Near each end of a hoist's travel, a block on the load chain pushes a buffer spring against the limit lever. Two pieces close round one link to form the block; design the piece.

- Chain: 4 mm wire, links 20 long and 13.2 wide. The neighbours stand square to the gripped link, and their ends reach to 2 mm from its middle.
- The block goes onto finished chain, and comes off again when the chain is replaced.
- Buffer: 24 mm outside and 19 inside, loose round the chain, standing on the block's end.
- Push in normal use: 11.4 N/mm × 17 mm = 194 N. If a limit switch fails at full speed, an estimated 3 to 5 kN, still to be tested.
- A coiled cable hangs round one of the two blocks, 55 mm wide inside.
- Oily chain, damp workshop air.
- Two blocks per hoist and 4,000 hoists: 16,000 pieces a year.

One piece serves as both halves. It has a 4.5 mm clearance hole on one side and an M4 thread on the other, 22 mm apart, so two pieces laid face to face screw together both ways.

Each piece measures 30 × 24 × 9 mm. A bed 2 mm deep takes half the link's wire, with 0.1 mm of play at each end. Two slots, 4.6 mm wide and 6.9 mm deep, let the neighbouring links stand upright and leave a 2.1 mm floor. The width of 30 mm puts both screws outside the link. Closed, the block offers the buffer a flat end face of 24 × 18 mm between its rounded corners.

Bed and slots open toward the joint face and make three levels with it, so a press forms them with three lower punches. At 16,000 a year, sintered steel repays that tool, and only the thread is cut afterwards.

Should a switch fail, the link presses on the bed's end with up to 5,000 / ((13.2 − 4.6) × 4) = 145 N/mm².

The model, in CadQuery:

```python
"""Chain stop. Sintered; two of these close round one link."""

import cadquery as cq

CLEAR = {3: 3.4, 4: 4.5, 5: 5.5}
WIRE = 4
PITCH = 12
LINK_W = 13.2
LINK_L = PITCH + 2 * WIRE
STOP_SIZE, STOP_SCREW = (30, 9, 24), 11

w, thickness, h = STOP_SIZE

# Bed of the link that it grips
bed = cq.Workplane("XY").slot2D(LINK_L + 0.2, LINK_W + 0.2, 90).extrude(WIRE / 2)

slots = (
    cq.Workplane("XY")
    .rarray(1, h + 3.4, 1, 2)
    .rect(WIRE + 0.6, h)
    .extrude(LINK_W / 2 + 0.3)
    .edges("|Z")
    .fillet(0.5)
)

stop = (
    cq.Workplane("XY")
    .box(w, h, thickness, centered=(True, True, False))
    .edges("|Z")
    .fillet(3)
    .cut(bed)
    .cut(slots)
    .faces(">Z")
    .workplane(origin=(0, 0, 0))
    .pushPoints([(STOP_SCREW, 0)])
    .hole(CLEAR[4])
    .pushPoints([(-STOP_SCREW, 0)])
    .hole(4)
)

result = stop
```
